A crawler track's front wheel sits in a yoke that slides lengthwise to tension the chain. This part keeps the yoke from moving up or down; one goes above and one below each of its two arms. Datum: the wheel's axis and mid-plane.
- Yoke arms: 44 mm high, centred on the axis, reaching out to 87.5 mm from the mid-plane.
- The track beam's inner walls are at 88 mm. They are steel, 12 mm thick, and end 28.5 mm above the axis.
- Wheel and chain pins take up 55 mm each side of the mid-plane.
- Lengthwise room: from 40 mm ahead of the axis to 150 mm behind it.
- If the machine rocks onto its front wheels, each arm presses up with 17 kN.
- Mud and grit, no lubrication. 240 a year.

A bar welded to the wall does this job: 20 mm wide, 12 mm high and 180 mm long, sawn from S355 flat, with a weld bevel along one edge. Its sliding face needs no machining, since the yoke only slides when the chain is tensioned.

The 20 mm width puts 19.5 mm of bar over the arm and still leaves 13 mm to the chain pins. The length uses most of the 190 mm available. The load sits near the wheel's axis, so I count only half the length: 17 kN at 10 mm from the wall, on 90 x 12 mm, bends the bar at 79 MPa. Above the arm, the 12 mm height carries the bar past the top of the wall, which leaves a ledge for the upper weld.

That weld alone is not enough. The arm slides right under the bar, so no fillet fits there, and a 5 mm fillet on the ledge would take the whole 170 N·m on its 3.5 mm throat: over 900 MPa along the same 90 mm. So the bar has a 5 mm bevel at 45° along the edge that meets both wall and arm, which is filled with weld and ground flush. The two welds then work as a pair about 6 mm apart, with 28 kN in each, or 90 MPa in the fillet. The bar is alike at both ends, so it can be turned to bring this edge into place above or below either arm.

The model, in CadQuery:

```python
"""Idler guide, as it lies above the right arm. The origin is the middle of the bar's front end: 35 mm ahead of the wheel's axis,
28.3 mm above it and 78 mm from the mid-plane. X runs across the track to the wall, Y up and Z to the rear."""

import cadquery as cq


def make_idler_guide():
    return (
        cq.Workplane("XY")
        .box(20, 12, 180, centered=(True, True, False))
        .edges("|Z and >X and <Y")
        .chamfer(5)  # for the flush weld between wall and arm
    )


result = make_idler_guide()
```
